A nut on the end of the spindle draws a rotary table's platter onto its seat. The nut turns with the platter, the iron body stands still, and this part takes the rubbing between them.

- Body: a flat shoulder, 48 to 62 mm in diameter, at the bottom of a 62 mm recess that is 23 mm deep.
- Spindle: M30 x 1.5, with full thread from 2.5 mm below the shoulder.
- Nut: steel, 55 mm across and 12 mm thick. A screw head stands 3 mm out of it and must stay inside the recess.
- Pull: 460 N, with 40 kg of work on a level axis.
- Speed: under one turn a minute when cranked, faster when the platter is spun by hand.
- Oiled by hand each shift; some cutting oil gets in.
- Quantity: 1,500 a year.

Steel turning under load on iron, with only hand oiling, calls for a bearing metal between them. A plain ring of bronze CuSn12, turned from bar, does this and can be replaced when worn.

It floats: the 30.2 mm bore slips over the thread with 0.1 mm all round, and the 59 mm outside leaves 1.5 mm to the recess. Inside its 0.5 mm chamfer it bears on the shoulder from 48 to 58 mm, so the pressure is 460 N / 833 mm² = 0.55 MPa, which is very low for bronze.

At 5 mm thick it sets the nut wholly on full thread, 2.5 mm past the thread's start. Ring, nut and screw head then take 5 + 12 + 3 = 20 mm of the 23 mm recess.

The model, in build123d:

```python
"""Rear ring."""

from build123d import *

EDGE = 0.5
SPINDLE_M = 30
REAR_RING_D, REAR_RING_T = 59, 5


def step(d, z0, z1, c0=0, c1=0):
    """One diameter of a turned outline, with its chamfers (negative in a bore)."""
    return [(d - 2 * c0, z0)] * bool(c0) + [(d, z0 + abs(c0)), (d, z1 - abs(c1))] + [(d - 2 * c1, z1)] * bool(c1)


def turned(outside, inside=None, mode=Mode.ADD):
    """Revolves what lies between two outlines of (diameter, z), both with z rising."""
    inside = inside or [(0, outside[0][1]), (0, outside[-1][1])]
    with BuildSketch(Plane.XZ) as section:
        Polygon([(d / 2, z) for d, z in outside + inside[::-1]], align=None)
    revolve(section.sketch, Axis.Z, mode=mode)


def ring(d, bore, length):
    return step(d, 0, length, EDGE, EDGE), step(bore, 0, length, -EDGE, -EDGE)


REAR_RING = ring(REAR_RING_D, SPINDLE_M + 0.2, REAR_RING_T)

with BuildPart() as rear_ring:
    turned(*REAR_RING)

result = rear_ring.part
```
